Under the main circuit board of a small robot arm goes a support that keeps its soldered side off the base while plugs are pushed on from above with up to 40 N. From the board's middle, on the base's surface: the board is 100 x 37 x 1.6 mm, its two left corners are notched to radius 1.7, pin tails stick out 1 mm below it, and 2.2 mm screws pass down through it at x 43, y ±14.5; a strap 10.4 mm wide clamps it across x -33, with 2.9 mm screws from below at y ±24. The arm is used indoors, and the workshop builds 50 a year.

The tails need 1 mm. With the board's underside at 4.4 mm and a 0.8 mm floor, 2.6 mm stays free beneath them.

The push of the plugs goes into rails 1.6 mm wide along both long edges, from the strap to the right end, so the board is not carried just at its screws. Under the strap a full-width block takes the clamping force straight down.

Two 2.8 mm pins fit the notched corners and rise 1.2 mm above the board. They locate its left end, where it has no screws, and 4 mm square rests brace them, since thin printed pins snap easily. Two 6 mm posts pass the screws at the right.

Below the strap the floor runs out to 58 mm, so the strap's screws hold the seat too. It is printed in PLA on its floor, with nothing overhanging.

CAD program (CadQuery, mm):

```python
"""Board seat."""

import cadquery as cq

LEAD_IN = 0.4
LARGE_CLEAR = 3.4
SMALL_CLEAR = 2.6
SEAT_T = 0.8
STRAP_L = 58
STRAP_PITCH = 48
BOARD_STRAP_W = 10.4
BOARD_STRAP_X = -33
BOARD_L = 100
BOARD_W = 37
BOARD_Z = 4.4
BOARD_PIN_D = 2.8
BOARD_PIN_H = 7.2
BOARD_POST = 6
BOARD_REST = 4
BOARD_RAIL = 1.6
BOARD_SCREWS = [(43, -14.5), (43, 14.5)]
BOARD_PINS = [(-BOARD_L / 2, -BOARD_W / 2), (-BOARD_L / 2, BOARD_W / 2)]

seat = (
    cq.Workplane("XY")
    .rect(BOARD_L, BOARD_W)
    .extrude(SEAT_T)
    .pushPoints([(BOARD_STRAP_X, 0)])
    .rect(BOARD_STRAP_W, STRAP_L)
    .extrude(SEAT_T)
    .pushPoints([(BOARD_STRAP_X, 0)])
    .rect(BOARD_STRAP_W, BOARD_W)
    .extrude(BOARD_Z)
    .pushPoints(BOARD_SCREWS)
    .circle(BOARD_POST / 2)
    .extrude(BOARD_Z)
    # rails that take the push of the plugs
    .pushPoints([((BOARD_STRAP_X + BOARD_L / 2) / 2, j * (BOARD_W - BOARD_RAIL) / 2) for j in (-1, 1)])
    .rect(BOARD_L / 2 - BOARD_STRAP_X, BOARD_RAIL)
    .extrude(BOARD_Z)
    # brace the pins
    .pushPoints([((BOARD_REST - BOARD_L) / 2, j * (BOARD_W - BOARD_REST) / 2) for j in (-1, 1)])
    .rect(BOARD_REST, BOARD_REST)
    .extrude(BOARD_Z)
    .pushPoints(BOARD_PINS)
    .circle(BOARD_PIN_D / 2)
    .extrude(BOARD_PIN_H)
)
seat = seat.faces(">Z").edges().chamfer(LEAD_IN)

screw_holes = cq.Workplane("XY").pushPoints(BOARD_SCREWS).circle(SMALL_CLEAR / 2).extrude(BOARD_Z)
strap_holes = (
    cq.Workplane("XY")
    .pushPoints([(BOARD_STRAP_X, j * STRAP_PITCH / 2) for j in (-1, 1)])
    .circle(LARGE_CLEAR / 2)
    .extrude(SEAT_T)
)

result = seat.cut(screw_holes).cut(strap_holes)
```
